Two drawers slide into a freezer rack from the front, and the rear of the rack must stop them and tie its level parts together. Those parts are three shelves with side flanges at 0 to 13.5, 126 to 139.5 and 238.5 to 252 mm above the foot, and two pairs of rails at 74.3 to 89.3 and 200.3 to 215.3 mm. Their outer faces are 138.4 mm apart, and all end 2 mm short of the rack's rearmost plane. Each drawer arrives with a flat rear wall 131 mm wide and may be pushed home with as much as 100 N. The freezer bay is 145 mm wide and 260 mm high. 1,500 of these are made a year, for service down to -86 °C and washing with detergent.

A closed panel with its sides folded forward both stops the drawers and reaches round the shelves and rails. It is laser-cut from 0.6 mm stainless 304 and folded twice on the press brake.

The outside width is 139.6 mm, which leaves exactly 138.4 mm inside for the parts that it laps. Its inside bend radius is 0.6 mm, so the folds end 1.2 mm from the rear plane and the shelves, which stop at 2 mm, do not ride up on them.

The flanges are 15 mm deep and overlap each shelf and rail by 13 mm, a full lap for spot welding. Each lap takes two welds set on a diagonal. The height is 251 mm, which covers all five levels of welds. The flanges' front corners are rounded to 1.5 mm, because they lie open at the rack's sides.

The part in OpenSCAD (millimetres):

```openscad
// Back.

$fn = 96;

T = 0.8;
PANEL_T = 0.6;
LENGTH = 417;
WIDTH = 140;
HEIGHT = 252;
LEVEL = HEIGHT / 2;
INNER_W = WIDTH - 2 * T;  // between the uprights
RUN = LENGTH - 2;  // shelves and rails end clear of the back's folds
SHELF_FLANGE = 13.5;
PLATE_Z = 86;  // top of the hole plate, from the drawer's underside
RAIL_H = 15;
RAIL_PLAY = 1.3;  // between a drawer's rear lip and the rails above it
RAIL_TOP = PLATE_Z + 2 * PANEL_T + RAIL_PLAY + T;
BACK_W = INNER_W + 2 * PANEL_T;
BACK_H = 251;
BACK_FLANGE = 15;
CORNER_R = 1.5;  // on corners that a hand meets
SPOT_D = 3;
SPOT_DEPTH = 0.05;
SPOT_STAGGER = 2.5;
LAPS = [
    for (level = [0, LEVEL], z = [SHELF_FLANGE / 2, RAIL_TOP - RAIL_H / 2]) level + z,
    HEIGHT - SHELF_FLANGE / 2
];
BACK_SPOTS = [
    for (z = LAPS, side = [-1, 1])
        [side * SPOT_STAGGER - (BACK_FLANGE + LENGTH - RUN) / 2, z + side * SPOT_STAGGER]
];
eps = 0.01;

// Rectangle that stands on y = 0, with its two lower corners rounded.
module round_bottom(width, depth, r) {
    hull() {
        for (side = [-1, 1])
            translate([side * (width / 2 - r), r]) circle(r);
        translate([-width / 2, r]) square([width, depth - r]);
    }
}

// Section of a channel that lies on its back, by its outside sizes.
module channel(width, depth, t = T) {
    bend = 1.5 * t;  // radius of the sheet's middle line
    difference() {
        round_bottom(width, depth, bend + t / 2);
        translate([0, t]) round_bottom(width - 2 * t, depth, bend - t / 2);
    }
}

// Side view of the back, with the flanges' free corners rounded.
module flange_outline() {
    hull() {
        for (z = [CORNER_R, BACK_H - CORNER_R])
            translate([CORNER_R - BACK_FLANGE, z]) circle(CORNER_R);
        translate([CORNER_R - BACK_FLANGE, 0])
            square([BACK_FLANGE - CORNER_R + eps, BACK_H]);
    }
}

module dents(spots) {
    for (spot = spots)
        translate(spot) circle(d = SPOT_D);
}

module back() {
    difference() {
        intersection() {
            translate([0, 0, -eps])
                linear_extrude(BACK_H + 2 * eps)
                    rotate(90) channel(BACK_W, BACK_FLANGE, PANEL_T);
            rotate([90, 0, 0])
                linear_extrude(BACK_W + 2 * eps, center = true) flange_outline();
        }
        for (side = [-1, 1])
            translate([0, side * BACK_W / 2, 0])
                rotate([90, 0, 0])
                    linear_extrude(2 * SPOT_DEPTH, center = true) dents(BACK_SPOTS);
    }
}

back();
```
